- Carries two pairs of lift motors and one side of the tail on a cargo drone; 80 a year.
- Datum: front end, on the axis.
- Motor pairs, above and below, at 52 and 1,252 mm. Each pair lifts 185 N. Its clamping spacers leave 36 mm of width. A 6 mm dowel locates each motor's bracket, and each motor's leads enter 26 mm nearer the wing (16 mm holes). M3 rivet nuts in both sides, 24 mm ahead of and behind each pair, hold its fairing.
- The wing sits on top: M5 screws at 522, 626, 726 and 774 mm, put in from below, and a 6 mm dowel at 678 mm.
- Cables come down from the wing at 547 and 569 mm (20 mm holes) and 644 mm (18 mm).
- Motor controllers sit on both sides at 370 and 900 mm and need cooling. Cables pass 65 mm ahead of and behind each (25 mm holes). M3 rivet nuts 32 mm ahead of and behind its middle hold it.
- The tail plugs into the rear end, at 1,497 mm, with M4 cross bolts at 1,452 mm, 13 mm below the axis, and at 1,482 mm, 13 mm above it. One more, at 1,404 mm and 13 mm above the axis, holds the carrier of its connector.
- All wiring runs inside.

Motors above and below, controllers at the sides and cables inside all ask for a hollow section with flat faces. I choose a drawn 6061-T6 box, 35 mm wide, 50 mm deep and 1.2 mm thick, with 8 mm corners. It clears the spacers by 0.5 mm a side, and the depth stands in the direction of the thrust.

The weakest section near the wing is the 20 mm cable hole at 569 mm. If the wing gave no relief there, the stress would be 185 x 517 / 1,570 = 61 MPa, against a yield of about 275 MPa. The same metal spreads the controllers' heat.

The bar is sawn to 1,497 mm, drilled in a jig from four sides and painted. The jig matters, because the 50 holes set how motors, wing and tail line up. Under each 6 mm wing-screw hole is an 11 mm hole in the floor, to let screw and key in.

The model, in build123d:

```python
"""Boom. The origin lies on the axis, 512 mm behind the front end; y points aft and z up."""

from build123d import *

X, Y, Z = Vector(1, 0, 0), Vector(0, 1, 0), Vector(0, 0, 1)
ADD = Mode.ADD
CUT = Mode.SUBTRACT
STANDING = (Align.CENTER, Align.CENTER, Align.MIN)
RIVET_NUT_HOLE = 5
BOND = 0.1  # glue line
POWER_Y = 46
BOOM_SIGNAL_Y = 132
BOOM_W = 35
BOOM_H = 50
BOOM_R = 8
BOOM_WALL = 1.2
BOOM_FRONT, BOOM_END = -512, 985
SADDLE_BOLT_YS, SADDLE_DOWEL_Y, POWER_DROP = (10, 114, 214, 262), 166, 11
SADDLE_WAYS = [(POWER_Y - POWER_DROP, 20), (POWER_Y + POWER_DROP, 20), (BOOM_SIGNAL_Y, 18)]
POD_YS = (-460, 740)
POD_SCREW_Y = 24
DOWEL_D = 6
LEAD_OFFSET = 26
LEAD_HOLE = 16
ESC_YS = (-142, 388)
ESC_SCREW_Y = 32
ESC_HOLE_Y = 65
ESC_HOLE = 25
SPIGOT_BOLTS = ((940, -13), (970, 13))
BULKHEAD_BOLT = (892, 13)


def at(point, way=Z, along=None):
    return Location(Plane(origin=point, x_dir=along, z_dir=way))


def rod(start, way, length, d, mode=ADD):
    with Locations(at(start, way)):
        Cylinder(d / 2, length, align=STANDING, mode=mode)


def toward_wing(y):
    return 1 if y < 0 else -1


def boom_holes():
    """Every hole as y, height, the way out through its wall, and diameter."""
    holes = [(y + toward_wing(y) * LEAD_OFFSET, 0, way, LEAD_HOLE) for y in POD_YS for way in (Z, -Z)]
    holes += [(y, 0, Z, d) for y, d in SADDLE_WAYS]
    holes += [(y, 0, way, d) for y in SADDLE_BOLT_YS for way, d in ((Z, 6), (-Z, 11))]
    holes += [(SADDLE_DOWEL_Y, 0, Z, DOWEL_D + BOND)] + [(y, 0, way, DOWEL_D + BOND) for y in POD_YS for way in (Z, -Z)]
    for way in (X, -X):
        holes += [(y, z, way, 4.2) for y, z in (*SPIGOT_BOLTS, BULKHEAD_BOLT)]
        for end in (-1, 1):
            holes += [(y + end * POD_SCREW_Y, 0, way, RIVET_NUT_HOLE) for y in POD_YS]
            holes += [(y + end * ESC_SCREW_Y, 0, way, RIVET_NUT_HOLE) for y in ESC_YS]
            holes += [(y + end * ESC_HOLE_Y, 0, way, ESC_HOLE) for y in ESC_YS]
    return holes


with BuildPart() as boom:
    with BuildSketch(Plane((0, BOOM_FRONT, 0), X, Y)):
        RectangleRounded(BOOM_W, BOOM_H, BOOM_R)
        RectangleRounded(BOOM_W - 2 * BOOM_WALL, BOOM_H - 2 * BOOM_WALL, BOOM_R - BOOM_WALL, mode=CUT)
    extrude(amount=BOOM_END - BOOM_FRONT)
    for y, z, way, d in boom_holes():
        rod((0, y, z), way, BOOM_H, d, CUT)

result = boom.part
```
